- Front ring of a dial gauge: it keeps the window on the case and frames the dial.
- Datum: the window's front face, z forward.
- Window: acrylic, 51.8 mm in diameter and 2 mm thick. It grows 0.15 mm across when warm.
- Case: thin steel, 51.9 mm outside, rim at z = -2.1. Six ribs with crests on a 52.3 mm circle run back from the rim to z = -8.4.
- The scale, 39.2 mm across, lies 7 mm behind the window and must stay visible.
- Limit: 60 mm outside diameter, 3 mm in front of the window.
- Must withstand handling and pump vibration without screws, and come off with a lever for rare service.
- Indoors, -20 to 60 °C; 100,000 a year.

The ribs offer a hold without screws or threads. I draw the bezel from 0.4 mm steel DC01, which forms easily and is painted against rust.

The skirt is 53 mm outside and 52.2 mm inside. That is 0.1 mm tight on the rib crests, so the ribs centre it, and it leaves the window 0.4 mm of room. The whole ring is 10.5 mm deep and reaches just past the ribs. There its last 1 mm is closed inward to 51.9 mm, onto the case. The edge hooks 0.2 mm behind the crests, little enough to prise off.

In front, a rounded rim stands 1.5 mm above the window and takes knocks. From it a lip slopes inward at 32 degrees to a 0.3 mm flat land. The opening is 45.8 mm, which covers 3 mm of the window's edge and clears the scale by 3.3 mm all round.

CAD program (CadQuery, mm):

```python
"""Bezel."""

from math import cos, radians, tan
import cadquery as cq

BEZEL_T = 0.4
BEZEL_D, BEZEL_H = 53, 10.5
OPENING_D, RIM_R, LIP_SLOPE = 45.8, 1.2, 32
LIP_LAND = 0.3  # flat edge for the punch
EDGE_L = 1
CASE_D = 51.9


def bezel_form(inset, flare):
    """The solid within the bezel's outside (inset 0) or inside (inset BEZEL_T); the rim's crest is at z = 0."""
    slope, r = radians(LIP_SLOPE), BEZEL_D / 2 - inset
    floor_r = OPENING_D / 2 + LIP_LAND + inset * tan(slope / 2)
    peak = (RIM_R - inset) * (1 / cos(slope) + tan(slope)) - RIM_R
    floor_z = peak - (r - floor_r) * tan(slope)
    return (
        cq.Workplane("XZ")
        .polyline([(0, -BEZEL_H), (r + flare, -BEZEL_H), (r, EDGE_L - BEZEL_H), (r, peak), (floor_r, floor_z), (0, floor_z)])
        .close()
        .revolve(360, (0, 0, 0), (0, 1, 0))
        .edges(">Z")
        .fillet(RIM_R - inset)
    )


flare = BEZEL_T - (BEZEL_D - CASE_D) / 2

result = (
    bezel_form(0, flare)
    .cut(bezel_form(BEZEL_T, flare))
    .faces("<Z")
    .workplane(origin=(0, 0, 0))
    .hole(OPENING_D)
)
```
